Four lithium pouch cells and a protection board make up a drone's slide-in battery. This is the bottom of its case; a deep lid closes it for good.

Datum: underside, centre plane, front face; distances run aft.
- Lid: meets this part 3.9 mm up, on an outline 33.8 mm wide and 96 mm long that narrows from 79.5 mm aft to 29 mm at the rear. Its wall is 1 mm. A tongue 0.55 mm thick, 0.45 mm inside the outer face, reaches 0.7 mm down; the ridge under it, 0.45 mm wide and 0.3 mm high, melts in the weld. Ribs in the lid hold the protection board's upper end.
- Cells: 31 × 70 mm, long edges rounded to 1.8 mm, from 9.5 mm aft, lying on the floor.
- Protection board: upright, 30 mm wide, 1 mm thick, front at 6 mm, lower edge 1.1 mm up.
- Socket: 13 mm wide in the front wall, from 2.6 mm up.
- Slides on two rails at ±8 mm.
- Must not feed a fire (UL 94 V-0), and users must not open it.
- 1,000 a year.

A case that stays shut wants a weld, so I mould the tray in flame-retardant PC-ABS and join it ultrasonically to the lid. The grade must be listed as V-0 at 1 mm, the wall here; many reach it only at 1.5 mm.

The rim is stepped for that. A 0.4 mm lip stands outside and hides the joint, and inside it a ledge 0.6 mm wide lies 0.7 mm down, where the lid's tongue melts on. The ledge is only 3.2 mm above the underside, where the welding horn presses. That is why this half is the shallow one.

Floor and walls are 1 mm. Inside, the tray is 31.8 mm wide, which leaves the lowest cell 0.4 mm at either side. In the lowest 0.9 mm it narrows to 30.4 mm at the floor, where the cell's rounded edges clear it by 0.5 mm.

Two pairs of short ribs hold the protection board's lower end at its edges, with about 0.2 mm of play on each face. They end at the ledge's height, below the lid's tongue. That is only 2.1 mm of the board's height, so it takes the lid's ribs as well to keep it upright.

A notch 13.1 mm wide in the front wall takes the socket's lower part. The underside is plain, so it slides on the rails.

The model, in CadQuery:

```python
"""Battery tray. Its underside lies at z = 22.3 and its front face at y = -8; +y runs aft."""

import math
import cadquery as cq

PLUG_HALF = 6.5
PLUG_Z = (24.9, 32.9)
PACK_HALF, PACK_Y, PACK_Z, PACK_PART_Z, PACK_WALL = 16.9, (-8, 88), (22.3, 58.4), 26.2, 1  # 3.7 is free over the cells, which may grow by 3
PACK_NECK_Y, PACK_END_HALF = 71.5, 14.5
WELD_Z = PACK_PART_Z - 0.7
WELD_LIP = 0.4
BMS_Y = -2
BMS_T = 1


def slope(degrees):
    return math.tan(math.radians(degrees))


def stack(*levels):
    """A drafted body through rounded rectangles: z, half width, y from, y to, corner radius."""
    sections = [
        cq.Sketch().rect(2 * half, y1 - y0).vertices().fillet(corner).reset().moved(cq.Location((0, (y0 + y1) / 2, z)))
        for z, half, y0, y1, corner in levels
    ]
    return cq.Workplane("XY").placeSketch(*sections).loft(ruled=True)


def pad(width, length, root, tip, corner=0.5, draft=1.0):
    """A rib, pad or cored window along z, width by length at its tip."""
    more = abs(tip - root) * slope(draft)
    return stack((root, width / 2 + more, -length / 2 - more, length / 2 + more, corner + more), (tip, width / 2, -length / 2, length / 2, corner))


def shape(*outline):
    """A flat face through corners (u, v, radius)."""
    points = [(u, v) for u, v, _ in outline]
    face = cq.Sketch().polygon(points + points[:1])
    for u, v, radius in outline:
        face = face.reset().vertices(cq.selectors.NearestToPointSelector((u, v, 0))).fillet(radius)
    return face.reset()


def mirrored(half):
    """The corners of a symmetric outline, from those of its right half."""
    return [*half, *[(-p[0], *p[1:]) for p in reversed(half)]]


def pack_outline(less):
    """The case seen from above, so much inside its widest line."""
    return shape(*mirrored([(PACK_HALF - less, PACK_Y[0] + less, 2 - 0.5 * less), (PACK_HALF - less, PACK_NECK_Y - 0.15 * less, 6), (PACK_END_HALF - 0.87 * less, PACK_Y[1] - less, 4 - 0.8 * less)]))


def pack_plate(*levels):
    """A body of the case's outline through heights z, each so much inside the widest line."""
    sections = [pack_outline(less).moved(cq.Location((0, 0, z))) for z, less in levels]
    return cq.Workplane("XY").placeSketch(*sections).loft(ruled=True)


def pack_skin(side, inset=0.0):
    """The deep lid (side 1) or the shallow tray (-1) of the battery's case; with an inset, the room in it."""
    end = PACK_Z[side > 0] - side * inset
    return pack_plate(*[
        (z, inset + (z - PACK_PART_Z) * side * slope(0.6) + (1.2 - 0.55 * inset) * (z == end))
        for z in (PACK_PART_Z - side * inset, end - side * (1.5 - 0.6 * inset), end)
    ])


def pack_mouth(side):
    """The notch in the front wall of lid (side 1) or tray (-1); together they locate the socket."""
    mouth = pad(2 * PLUG_HALF + 0.1, 3, PACK_PART_Z - side * 1.5, PLUG_Z[side > 0] + side * 0.05, 0.3, 0.5)
    return mouth.translate((0, PACK_Y[0] + 0.5, 0))


def board_guides(root, tip):
    """Ribs that hold the protection board upright."""
    rib = pad(2.2, 0.95, root, tip, 0.2, 0.6).val()
    return (
        cq.Workplane("XY")
        .pushPoints([(sx * (PACK_HALF - 1.7), y) for sx in (-1, 1) for y in (BMS_Y - 0.7, BMS_Y + BMS_T + 0.7)])
        .eachpoint(lambda loc: rib.moved(loc), combine=True)
    )


def make_battery_tray():
    """A shallow floor, on which the horn bears. Its rim has the ledge for the weld and a lip outside it."""
    return (
        pack_skin(-1)
        .cut(pack_skin(-1, PACK_WALL))
        .cut(pack_plate((WELD_Z, WELD_LIP + 0.02), (PACK_PART_Z, WELD_LIP)))
        .cut(pack_mouth(-1))
        .union(board_guides(PACK_Z[0], WELD_Z).intersect(pack_skin(-1, PACK_WALL / 2)))
    )


result = make_battery_tray()
```
